This cover closes the lower corner of a mobile robot, from 52 to 170 mm above the floor, and the floor and back wall of the scanner groove above it. From the robot's centre, the end face is at y = -690 mm, the side at x = 450, and a chamfer joins (368, -690) to (450, -550). Neighbouring covers end at x = 210.5 and y = -408.5. The frame offers faces at y = -609 and x = 351, with M5 threads at x = 240 and y = -445, each 184 and 208 mm high; an upper cover laps over the same screws. A scanner 60 mm across stands at (360, -617) and rises through the groove. Controls need an opening in the end face, x = 236 to 332 and 61 to 147 mm high. A rail runs 22 mm behind the faces at the bottom. Yearly need: 600.

One sheet can form face, groove floor and back wall, so the corner has no welded seams. I use 1.5 mm DC01, laser-cut, bent and powder coated. The flanges are bent first, then the two upright corners to a 12 mm outside radius. At those corners the flanges are relieved and mitred with a 0.5 mm gap, because they would collide.

The groove is 78 mm deep at the end, 84 at the chamfer and 96 at the side, measured to the upper cover's wall. This cover's back wall lies behind that one, 1.5 mm further in, which brings it onto both frame faces. The wall rises to 216 mm and takes the screws through 6.6 mm holes, wide enough for the error of several bends.

Round the scanner the groove's floor and back wall are cut away, with 3 mm of air about its body, so neither stands in its view. The control opening has 4 mm corners. At the bottom a return reaches in 21.5 mm; a pushed cover moves 0.5 mm and then rests on the rail. Seams to the neighbours are 3 mm.

CAD program (CadQuery, mm):

```python
"""Lower lidar corner."""

import math
import cadquery as cq

BODY_W, BODY_L, BODY_H = 900, 1380, 320
CUT_X, CUT_Y, CORNER_R = 82, 140, 12  # the chamfered corners
CUT_ANGLE = math.degrees(math.atan2(CUT_Y, CUT_X))
COVER_Z0 = 52
GROOVE_Z0, GROOVE_Z1 = 170, 222  # the groove that the lidar beams run in
GROOVE_Z = (GROOVE_Z0 + GROOVE_Z1) / 2
GROOVE_X = 354
GROOVE_Y = 612
SEAM_X, SEAM = 212, 3
SEAM_Y = 410
END_DEPTH, CHAMFER_DEPTH, SIDE_DEPTH = BODY_L / 2 - GROOVE_Y, 84, BODY_W / 2 - GROOVE_X
PANEL_T, LAP, MITRE_GAP = 1.5, 20, 0.5
LAP_T = 2 * PANEL_T
COVER_HOLE, COVER_PLAY = 6.6, 0.5  # for M5 across several bends; play before a pushed cover meets the rail
RECESS = (236, 61, 332, 147)
RECESS_R = 4
LIDAR_AT = (GROOVE_X + 6, -GROOVE_Y - 5)  # outside both back walls and their screw heads, so that each lidar sees its full 270 degrees
LIDAR_D = 60
LIDAR_GAP_X = 270
LIDAR_GAP_Y = -496
CORNER_SCREW_X, CORNER_SCREW_Y, CORNER_SCREW_Z = 240, 445, (GROOVE_Z - 12, GROOVE_Z + 12)
RAIL_INSET = 22
FRAME_X, FRAME_Y = GROOVE_X - LAP_T, GROOVE_Y - LAP_T  # the faces that the covers are screwed to


def folded(points, t, radius=None):
    """The section of a bent sheet: one face follows the points, the metal lies to their left. The inside radius is one thickness unless given."""
    points, radius = [cq.Vector(*p) for p in points], radius or t
    ways = [(b - a).normalized() for a, b in zip(points, points[1:])]
    lefts = [cq.Vector(-w.y, w.x) for w in ways]
    mitres = [lefts[0], *((a + b) * (1 / (1 + a.dot(b))) for a, b in zip(lefts, lefts[1:])), lefts[-1]]
    backs = [p + m * t for p, m in zip(points, mitres)]
    section = cq.Sketch().polygon([p.toTuple() for p in points + backs[::-1] + points[:1]])
    for k in range(1, len(points) - 1):
        inner, outer = (backs[k], points[k]) if ways[k - 1].cross(ways[k]).z > 0 else (points[k], backs[k])
        for corner, r in ((inner, radius), (outer, radius + t)):
            section = section.reset().vertices(cq.selectors.NearestToPointSelector(corner.toTuple())).fillet(r)
    return section.reset()


def panel_section(depth):
    """A panel across its length: the face lies at y = 0, the groove's back wall at depth, where the upper panel laps the lower."""
    back = depth + PANEL_T
    return folded([(back, GROOVE_Z + LAP), (back, GROOVE_Z0), (0, GROOVE_Z0), (0, COVER_Z0), (RAIL_INSET - COVER_PLAY, COVER_Z0)], PANEL_T)


def mitred_run(length, depth, turns, neighbours):
    """A length of the panels' section between two upright bends; its flanges are relieved at the bends, and mitred to the neighbours' depths."""
    root, lip, back = 2 * PANEL_T + 1, depth - 3 * PANEL_T, depth + LAP_T
    ends = []
    for turn, other in zip(map(math.radians, turns), neighbours):
        if not turn:
            ends.append([(0, 0), (0, back)])
            continue
        relief, slope, gap = CORNER_R * math.tan(turn / 2) + PANEL_T, (other / depth - math.cos(turn)) / math.sin(turn), MITRE_GAP / 2
        ends.append([(relief, 0), (relief, root), (root * slope + gap, root), (lip * slope + gap, lip), (back * slope + 1, lip), (back * slope + 1, back)])
    plan = cq.Workplane("XY").polyline(ends[0][::-1] + [(length - x, y) for x, y in ends[1]]).close().extrude(BODY_H)
    return cq.Workplane("YZ").placeSketch(panel_section(depth)).extrude(length).intersect(plan)


def corner_shell():
    """One band of a rear corner, folded from one blank: the panels' section runs round the chamfer."""
    corners = [
        (SEAM_X + SEAM / 2, -BODY_L / 2),
        (BODY_W / 2 - CUT_X, -BODY_L / 2),
        (BODY_W / 2, CUT_Y - BODY_L / 2),
        (BODY_W / 2, -SEAM_Y - SEAM / 2),
    ]
    turns, depths = (0, CUT_ANGLE, 90 - CUT_ANGLE, 0), (0, END_DEPTH, CHAMFER_DEPTH, SIDE_DEPTH, 0)
    shell = (
        cq.Workplane("XY", origin=(0, 0, COVER_Z0 + 2 * PANEL_T))
        .placeSketch(folded(corners, PANEL_T, CORNER_R - PANEL_T))
        .extrude(GROOVE_Z0 - COVER_Z0 - 4 * PANEL_T)
    )
    for k, depth in enumerate(depths[1:-1]):
        run = cq.Vector(*corners[k + 1]) - cq.Vector(*corners[k])
        place = cq.Location(cq.Plane(origin=(*corners[k], 0), xDir=run.toTuple(), normal=(0, 0, 1)))
        panel = mitred_run(run.Length, depth, turns[k:k + 2], (depths[k], depths[k + 2]))
        shell = shell.union(cq.Workplane(obj=panel.val().moved(place)))
    end_holes = (
        cq.Workplane("XZ", origin=(0, -FRAME_Y, 0))
        .pushPoints([(CORNER_SCREW_X, z) for z in CORNER_SCREW_Z])
        .circle(COVER_HOLE / 2)
        .extrude(LAP_T)
    )
    side_holes = (
        cq.Workplane("YZ", origin=(FRAME_X, 0, 0))
        .pushPoints([(-CORNER_SCREW_Y, z) for z in CORNER_SCREW_Z])
        .circle(COVER_HOLE / 2)
        .extrude(LAP_T)
    )
    return shell.cut(end_holes).cut(side_holes)


(x, y), r = LIDAR_AT, LIDAR_D / 2 + 3

# the groove's back wall and floor are left out round the lidar
lidar_gap = (
    cq.Workplane("XY", origin=(0, 0, GROOVE_Z0 - PANEL_T))
    .polyline([(LIDAR_GAP_X, y - 18), (x, y - r + 1), (x + r - 1, y), (GROOVE_X + 6, LIDAR_GAP_Y), (LIDAR_GAP_X, LIDAR_GAP_Y)])
    .close()
    .extrude(GROOVE_Z1 - GROOVE_Z0)
)
lidar_room = (
    cq.Workplane("XY", origin=(0, 0, GROOVE_Z0 - PANEL_T))
    .pushPoints([LIDAR_AT])
    .circle(r)
    .extrude(GROOVE_Z1 - GROOVE_Z0)
)

x0, z0, x1, z1 = RECESS
recess = (
    cq.Workplane("XZ", origin=(0, PANEL_T - BODY_L / 2, 0))
    .center((x0 + x1) / 2, (z0 + z1) / 2)
    .rect(x1 - x0, z1 - z0)
    .extrude(PANEL_T)
    .edges("|Y")
    .fillet(RECESS_R)
)

result = corner_shell().cut(lidar_gap).cut(lidar_room).cut(recess)
```
